One phase bar of an indoor busway section carries 630 A, losing at most 33 W, and 20 kA for 1 s; 2,000 are needed a year. Measured from its closed-end tail, it runs 766 mm in a stack of taped and sleeved bars, but lies 10.1 mm aside within 82 mm of the outlet's middle at 314 mm, is back in line beyond 123 mm from that middle, and ends 11.1 mm to the same side in a joint pack that takes a 4 x 50.8 mm blade without holes, bare for 48 mm. At 286.5 mm, jaws standing 3 to 3.5 mm open come down to grip metal 4 mm thick and 30 mm long, from 19 to 3 mm above the bar's axis, where a guard's foot 31.2 mm long, its underside at 22.8 mm, must stop the bar from sliding.

The joint pack sets the section, 4 x 50.8 mm, and the bar keeps it nearly throughout. In copper it loses 630² x 0.021 x 0.766 / 201 = 32 W; aluminium would lose about 51 W, over the 33 allowed.

The bar is its own outlet contact, which saves a brazed tab. A notch 32 mm long and 3 mm deep takes the guard's foot with 0.4 mm of play at each end. Below it, both faces are coined to a nose 2 mm thick, which enters the open jaws and widens to 4 mm at a height of 19.4 mm, just above their grip. There 187 mm² remains, so 3.4 A/mm².

Cranks of 30° at the outlet fit between the spread length and the stack; one of 35° leads to the blade. The edges are rounded by 1.5 mm to spare the tape. The blade's tip is bevelled by 0.8 mm to enter the pack, and its faces are knurled. All forming is press work, then the bar is tinned.

The model, in CadQuery:

```python
"""L3 bar. Its tail is at x = 40, its line in the stack at y = 6.9, and its axis at z = 0."""

import math
import cadquery as cq

POLES = N, L1, L2, L3, PE = -2, -1, 0, 1, 2  # places in the stack, from near to far
BAR_H = 50.8  # 2 inch flat
LIVE_T = 4
BAR_T = {pole: LIVE_T / 2 if pole == PE else LIVE_T for pole in POLES}
EDGE_LAND = 1  # flat between the two rounds of an edge
BAR_START = 40
BAR_END = 806
BLADE = 48
BLADE_GAP = 13
BLADE_BEVEL = {pole: BAR_T[pole] / 5 for pole in POLES}  # leads the blade in between the joint pack's splice plates
CRANK_R = {pole: 4 * BAR_T[pole] for pole in POLES}
FAN_ANGLE = 35
FAN_X = {N: 743, L1: 740, L3: 740, PE: 735}
TAP_X = 354
TAP_PITCH = 17
SPREAD = 180  # length over which the bars stand apart at the tap
SPREAD_ANGLE = {N: 45, L1: 30, L2: 5, L3: 30, PE: 45}
PIT_D = 1.2
PIT_DEPTH = 0.4
PIT_PITCH = 3.5
PIT_COLUMNS, PIT_ROWS = 13, 14
MICA = 0.3  # tape of 0.15, half-lapped, as wound
SLEEVE = 0.65  # as shrunk onto the taped bar, from a tube of 45 x 0.5
INSULATION = MICA + SLEEVE
COPPER_Y = {pole: (sum(BAR_T[p] for p in POLES if p < pole) - sum(BAR_T[p] for p in POLES if p > pole)) / 2 for pole in POLES}
STACK_Y = {pole: COPPER_Y[pole] + pole * 2 * INSULATION for pole in POLES}
BLADE_Y = {pole: COPPER_Y[pole] + pole * BLADE_GAP for pole in POLES}
TAP_Y = {pole: pole * TAP_PITCH - (LIVE_T - BAR_T[pole]) / 2 for pole in POLES}
CONTACT_L = 30
CONTACT_NOSE = 2  # enters jaws that stand 3 to 3.5 open at rest
CONTACT_BEVEL = 3  # height of the lead-in
NOTCH_DEPTH = 3
NOTCH_R = 1
NOTCH_L = CONTACT_L + 2 * NOTCH_R
NOTCH_Z = BAR_H / 2 - NOTCH_DEPTH
ROW_X = 27.5
WINDOWS = {pole: (-ROW_X if pole % 2 else ROW_X, pole * TAP_PITCH) for pole in POLES}


def bar_corners(pole):
    """Corners of a bar's middle line: in the stack, spread at the tap, in the stack, fanned at the joint."""
    stack, tap, blade = STACK_Y[pole], TAP_Y[pole], BLADE_Y[pole]
    tap_run = abs(tap - stack) / math.tan(math.radians(SPREAD_ANGLE[pole]))
    fan_run = abs(blade - stack) / math.tan(math.radians(FAN_ANGLE))
    left, right = TAP_X - SPREAD / 2, TAP_X + SPREAD / 2
    spread = [(left - tap_run, stack), (left, tap), (right, tap), (right + tap_run, stack)]
    fan = [(FAN_X[pole] - fan_run, stack), (FAN_X[pole], blade)] if pole in FAN_X else []
    return [(BAR_START, stack), *spread, *fan, (BAR_END, blade)]


def bar_body(pole):
    """The bar's section, swept along its middle line."""
    middle = cq.Wire.makePolygon([cq.Vector(x, y, 0) for x, y in bar_corners(pole)]).fillet(CRANK_R[pole])
    section = cq.Sketch().rect(BAR_T[pole], BAR_H).vertices().fillet((BAR_T[pole] - EDGE_LAND) / 2)
    return cq.Workplane("YZ", origin=(BAR_START, STACK_Y[pole], 0)).placeSketch(section).sweep(middle)


def knurled_bar(pole):
    """A bar with both faces of its blade bevelled at the tip and knurled."""
    bevels = (
        cq.Workplane("XY", origin=(BAR_END, BLADE_Y[pole], 0))
        .pushPoints([(0, -BAR_T[pole] / 2), (0, BAR_T[pole] / 2)])
        .polygon(4, 2 * BLADE_BEVEL[pole])
        .extrude(BAR_H, both=True)
    )
    bar = bar_body(pole).cut(bevels)
    pit = cq.Solid.makeCone(PIT_D / 2, 0, PIT_DEPTH)
    for side in (-1, 1):
        face = cq.Plane((BAR_END - BLADE / 2, BLADE_Y[pole] + side * BAR_T[pole] / 2, 0), (1, 0, 0), (0, -side, 0))
        pits = (
            cq.Workplane(face)
            .rarray(PIT_PITCH, PIT_PITCH, PIT_COLUMNS, PIT_ROWS)
            .eachpoint(lambda loc: pit.moved(loc), useLocalCoordinates=True)
        )
        bar = bar.cut(pits)
    return bar


def coined_bar(pole):
    """A live bar also gets a vee in both faces along the floor of its notch, which leaves a nose that opens the jaw."""
    bar = knurled_bar(pole)
    if pole != PE:
        vees = cq.Workplane("YZ", origin=(TAP_X + WINDOWS[pole][0], TAP_Y[pole], NOTCH_Z))
        for side in (-1, 1):
            vees = vees.polyline(
                [
                    (side * CONTACT_NOSE / 2, 0),
                    (side * LIVE_T / 2, -CONTACT_BEVEL),
                    (side * LIVE_T / 2, CONTACT_BEVEL),
                ]
            ).close()
        bar = bar.cut(vees.extrude(CONTACT_L / 2, both=True))
    return bar


def notch():
    """The cut in a bar's upper edge, about the middle of its window."""
    return (
        cq.Workplane("XY", origin=(0, 0, NOTCH_Z))
        .box(NOTCH_L, TAP_PITCH, BAR_H, centered=(True, True, False))
        .edges("|Y")
        .fillet(NOTCH_R)
    )


pole = L3

window_x, window_y = WINDOWS[pole]
result = coined_bar(pole).cut(notch().translate((TAP_X + window_x, window_y, 0)))
```
